This ring holds the bonnet of a chemical valve down on its body. Take the top of the body's collar as height 0.

The collar has a male M72 x 2 thread from -16.4 to -1. The bonnet's flange lies on the collar, 69.2 mm across, with its top at 3.5. From there a 58 mm neck rises, with a 1 mm radius at its root. A leak port's counterbore in the neck starts at 8, so stay below that. Panel screws 43.7 mm from the axis are reached with a 6 mm driver, which leaves you a radius of 40.7 mm.

The upward load is 4,000 N, standing for years, at up to 40 °C outside and among acid fumes; no metal may show. It is tightened, and later retightened, by hand or strap wrench. Leave a plain field at least 30 mm wide for the rating label. We need 5,000 a year.

A standing load on plastic means creep, so the aim is low stress everywhere. PVDF suits the fumes, and a collapsible core moulds the thread. An unscrewing core would be trapped: the corner under the lip is 72 mm across all round, the thread's crests below it only 69.8 mm.

The ring is 79 mm across at its foot and 22.5 mm high, which engages 14 mm of thread, or seven turns. Its lip is 4 mm thick and sees 4.6 MPa in shear at the flange's edge (4,000 N on 2π × 34.6 × 4 mm²). A 1.2 mm radius in the corner under the lip relieves the most loaded spot and still clears the flange. A chamfer in the lip's bore clears the radius at the neck's root.

Twenty-one ribs at 15 degrees give grip and stand out to radius 40.3, just inside the driver's path. Where the row leaves off, about 38 mm stays plain for the label.

The model, in CadQuery:

```python
"""Bonnet ring, drawn with its foot at z = 0, which is 15 mm below the collar's top.

COLLAR_TOP, FLANGE_TOP, RING_Z and RING_TOP are heights above the valve's underside.
"""

from math import radians, tan
import cadquery as cq

DRAFT = 1
LEAN = tan(radians(DRAFT))
PLAY = 0.2  # a side, between mouldings
WALL = 4  # walls that carry pressure or the stem's thrust
COLLAR_D = 72
COLLAR_TOP = 59.5
NECK_R = 29
FLANGE_T = 3.5
FLANGE_TOP = COLLAR_TOP + FLANGE_T
RING_R, RING_Z, RING_TOP, RING_EDGE = 39.5, 44.5, FLANGE_TOP + WALL, 1.5
FLANGE_ROOT, LIP_ROOT = 1, 1.2  # radii where the bonnet's flange and the ring's lip take the whole thrust
RING_RIBS = 21
RING_RIB_PITCH = 15
RING_RIB_W = 3
RING_RIB_OUT = 0.8


def lathe(*points):
    """A solid of revolution from a straight-sided half section in the XZ plane."""
    return cq.Workplane("XZ").polyline(points).close().revolve()


height, ceiling = RING_TOP - RING_Z, FLANGE_TOP - RING_Z
rib = (
    cq.Workplane("XY")
    .rect(2 * RING_RIB_OUT + 2, RING_RIB_W + 0.4)
    .extrude(height - 2.5, taper=DRAFT)
    .edges("not <Z")
    .fillet(0.7)
)
ribs = (
    cq.Workplane("XY")
    .polarArray(RING_R - 1, 0, RING_RIB_PITCH, RING_RIBS, fill=False)  # the gap takes the label
    .eachpoint(lambda loc: rib.val().moved(loc))
)
bore = lathe(
    (0, 0),
    (COLLAR_D / 2 + 0.8, 0),
    (COLLAR_D / 2, 0.8),
    (COLLAR_D / 2, ceiling),
    (NECK_R + 0.3 + FLANGE_ROOT, ceiling),
    (NECK_R + 0.3, ceiling + FLANGE_ROOT),
    (NECK_R + PLAY, height),
    (0, height),
)
ring = (
    lathe((0, 0), (RING_R, 0), (RING_R - height * LEAN, height), (0, height))
    .edges(">Z")
    .chamfer(RING_EDGE)
    .union(ribs)
    .cut(bore)
)
ring = (
    ring.edges("%CIRCLE")
    .filter(lambda e: abs(e.Center().z - ceiling) < 0.01 and abs(e.radius() - COLLAR_D / 2) < 0.01)
    .fillet(LIP_ROOT)
)

result = ring
```
